- In each pole of a breaker, the supply strap doubles back under the fixed contact. This part covers the bare copper there, so that an arc cannot settle on it behind the arc plates.
- Datum: top of the strap's lower leg, where the loop's straight part begins; x toward the terminal, z up.
- Strap: 15 mm wide. Its upper leg lies 4 mm above the lower one, from x 0 to 13. Its riser faces the arc at x 20.5 and ends at z 18, with a 2 mm inside radius at its foot.
- Arc runner: ends at x 17, top at z 7.7.
- Base: channel 15.4 mm wide around the strap.
- Heat and gas of faults up to 25 kA; no mechanical load besides.
- Three per breaker make 300,000 a year.

Bare copper on the lower leg and the riser would give the arc a second place to burn. The shield is an L that covers both. It is BMC, which insulates and does not melt beside an arc, compression moulded.

The foot is 3.9 mm thick, so it slides sideways into the 4 mm gap between the strap's legs. It is 20.4 mm long and covers the lower leg as far as the riser. A 2 mm radius on its lower edge fits the strap's bend.

The upright wall rises 14 mm above the foot to z 17.9, practically the full height of the riser. It is 1.7 mm thick at its root, which leaves 1.7 mm to the end of the arc runner.

At 15 mm the shield is as wide as the strap. Once both lie in the base's 15.4 mm channel, the strap's legs and the channel's sides hold it, so it needs no fastener.

The part in OpenSCAD (millimetres):

```openscad
// Arc shield. Fills the line strap's loop and covers its lower leg and riser,
// so that the arc finds no root behind the plates.
// Here z = 0 is the top of the foot, 3.9 mm above the brief's datum; x is the same.

$fn = 96;

DRAFT = 0.6;
TERMINAL_X = 66;
PAD_W = 15;
STRAP_T = 2.5;
STRAP_R = 2;
STRAP_DROP = 15;
LOOP_X = 28;
PLAY = 0.1;
SHIELD_T = 1.7;
SHIELD_H = 14;

eps = 0.01;
end = TERMINAL_X - STRAP_DROP - STRAP_T - PLAY - LOOP_X;
fill_h = 2 * STRAP_R - PLAY;

// A block that stands on z = 0 and narrows by the draft on all four sides.
module block(xs, ys, h) {
    d = h * tan(DRAFT);
    polyhedron(
        points = [
            [xs[0], ys[0], 0], [xs[1], ys[0], 0],
            [xs[1], ys[1], 0], [xs[0], ys[1], 0],
            [xs[0] + d, ys[0] + d, h], [xs[1] - d, ys[0] + d, h],
            [xs[1] - d, ys[1] - d, h], [xs[0] + d, ys[1] - d, h]
        ],
        faces = [
            [0, 1, 2, 3], [4, 5, 1, 0], [7, 6, 5, 4],
            [5, 6, 2, 1], [6, 7, 3, 2], [7, 4, 0, 3]
        ]
    );
}

// Rounds the lower edge at the riser, tangent to the floor and the drafted face.
module bend_cutter() {
    z = STRAP_R - fill_h;
    x = end + z * tan(DRAFT) - STRAP_R / cos(DRAFT);
    steps = $fn / 4;
    rotate([90, 0, 0])
        linear_extrude(PAD_W + 2, center = true)
            polygon([
                for (i = [0 : steps])
                    let (a = -90 + (90 - DRAFT) * i / steps)
                        [x + STRAP_R * cos(a), z + STRAP_R * sin(a)],
                [x + (STRAP_R + 1) * cos(DRAFT), z - (STRAP_R + 1) * sin(DRAFT)],
                [x + STRAP_R + 1, -fill_h - eps],
                [x, -fill_h - eps]
            ]);
}

union() {
    difference() {
        mirror([0, 0, 1])
            block([0, end], [-PAD_W / 2, PAD_W / 2], fill_h);
        bend_cutter();
    }
    block([end - SHIELD_T, end], [-PAD_W / 2, PAD_W / 2], SHIELD_H);
}
```
